This plate closes the side of a 7 m workboat between chine and knuckle, near the stern. Take the transom's foot and the keel line as datum. The chine runs 339 mm up and 915 mm out, the knuckle 780 mm up and 1,180 mm out. Over its foremost 280 mm the chine curves up by another 6 mm, where the forefoot begins. The forward seam lies 2,609 mm ahead at the chine and 2,870 mm ahead at the knuckle. The transom is upright to 500 mm, then rakes aft to 91 mm at the knuckle. Frames and bulkheads are welded inside, and the largest bay between them is about 690 mm long. Waves press on it with up to 8 kPa in salt water, while a fender above takes the quay. Ten boats a year need 20.

The outline follows from its neighbours, so what is left to choose is metal and gauge. The worst panel is about 514 mm up the slope and 690 mm long, welded all round. At 4 mm its edge stress is 0.42 × 0.008 × 514² / 4² = 55 MPa. A 3 mm plate would reach 99 MPa, well above the 65 MPa or so that 5052 keeps beside a weld.

5052 is enough here, because the side doesn't slam as the bottom does. The whole area is one plane, so the plate is laser-cut and stays flat. There are no openings in it, and every edge ends in a weld. One cut shape serves both sides of the boat, turned over for port.

CAD program (build123d, mm):

```python
"""Aft side, the starboard one, laid flat.

x runs aft from the stem, with the transom's foot at 6170, y down the slope from the knuckle, and z outboard from the inner face.
The hull's form, from which it is taken, has y to starboard and z up from the keel.
"""

import math
from functools import cache
from build123d import *

LENGTH, HALF_BEAM = 7000, 1180
BOW_START, BOW_RADIUS = 3300, 5400  # the sheer runs parallel abaft this, and in one arc ahead of it
NOSE_TIP, NOSE_RADIUS, NOSE_END = 15, 140, 100
KNUCKLE_Z, SHEER_Z, DECK_Z, TRUNK_Z = 780, 830, 900, 1060
DEADRISE, KEEL_START, KEEL_RADIUS = 20, 3200, 8600
TRANSOM_X, TRANSOM_KNEE_Z, DECK_END = 6170, 500, 6300
SHOULDER_WIDTH = 110
FLARE = 0.6
RISE = math.tan(math.radians(DEADRISE))
BOTTOM_RULING, SIDE_RULING = Vector(0.7, 1, RISE), Vector(0.6, -FLARE, -1)
SHOULDER_RULING = Vector(160, -SHOULDER_WIDTH, DECK_Z - SHEER_Z)
THIN = 4
THICK = 6
KEEL_Z = THICK * math.cos(math.radians(DEADRISE))  # inside the bottom plating
UP = (0, 0, 1)
AFT = (1, 0, 0)


def transom_x(z):
    return TRANSOM_X + (z - TRANSOM_KNEE_Z) * (DECK_END - TRANSOM_X) / (DECK_Z - TRANSOM_KNEE_Z)


SIDE_PLANE = Plane((0, HALF_BEAM, KNUCKLE_Z), AFT, (0, 1, -FLARE))


def sheer_plan(z, aft=0, inboard=0, inset=0):
    """The starboard sheer line in plan, shifted aft and inboard, and closed well beyond the centre line."""
    with BuildSketch(Plane(origin=(aft, -inboard, z))) as plan:
        with BuildLine():
            bow = CenterArc((BOW_START, HALF_BEAM - BOW_RADIUS), BOW_RADIUS - inset, 90, 50)
            Polyline(bow @ 1, (LENGTH, (bow @ 1).Y), (LENGTH, HALF_BEAM - inset), bow @ 0)
        make_face()
    return plan.sketch


@cache
def hull_form():
    with BuildPart() as form:
        extrude(sheer_plan(KNUCKLE_Z), amount=KNUCKLE_Z * SIDE_RULING.length, dir=SIDE_RULING)
        extrude(sheer_plan(KNUCKLE_Z), amount=SHEER_Z - KNUCKLE_Z, dir=UP)
        extrude(sheer_plan(SHEER_Z), amount=SHOULDER_RULING.length, dir=SHOULDER_RULING)
        with BuildSketch(Plane(origin=BOTTOM_RULING * -100 + (0, 0, KEEL_Z), x_dir=(1, 0, 0), z_dir=(0, -1, 0))):  # under the keel line
            with BuildLine():
                forefoot = CenterArc((KEEL_START, KEEL_RADIUS), KEEL_RADIUS, 270, -28)
                Polyline(forefoot @ 1, ((forefoot @ 1).X, -DECK_Z), (LENGTH + 1000, -DECK_Z), (LENGTH + 1000, 0), forefoot @ 0)
            make_face()
        extrude(amount=HALF_BEAM * BOTTOM_RULING.length, dir=BOTTOM_RULING, mode=Mode.SUBTRACT)
        with BuildSketch(Plane.XZ):  # behind the transom
            Polygon((TRANSOM_X, -1), (2 * LENGTH, -1), (2 * LENGTH, TRUNK_Z), (transom_x(TRUNK_Z), TRUNK_Z), (TRANSOM_X, TRANSOM_KNEE_Z), align=None)
        extrude(amount=2 * HALF_BEAM, both=True, mode=Mode.SUBTRACT)
        split(bisect_by=Plane.XZ, keep=Keep.BOTTOM)
        mirror(about=Plane.XZ)
        with BuildSketch():  # the rounded nose
            with Locations((NOSE_END, 0)):
                Rectangle(400, 400, align=(Align.MAX, Align.CENTER))
            with Locations((NOSE_TIP + NOSE_RADIUS, 0)):
                Circle(NOSE_RADIUS, mode=Mode.SUBTRACT)
        extrude(amount=DECK_Z, mode=Mode.SUBTRACT)
    return form.part


def panel(form, plane):
    """The flat face of a form that lies in a plane, in that plane's own coordinates."""
    return plane.to_local_coords(next(f for f in form.faces().filter_by(plane) if plane.contains(f.center(), 0.01)))


form = hull_form()
plane = SIDE_PLANE
thickness = THIN

with BuildPart() as plate:
    extrude(panel(form, plane), amount=thickness, dir=UP)

result = plate.part
```
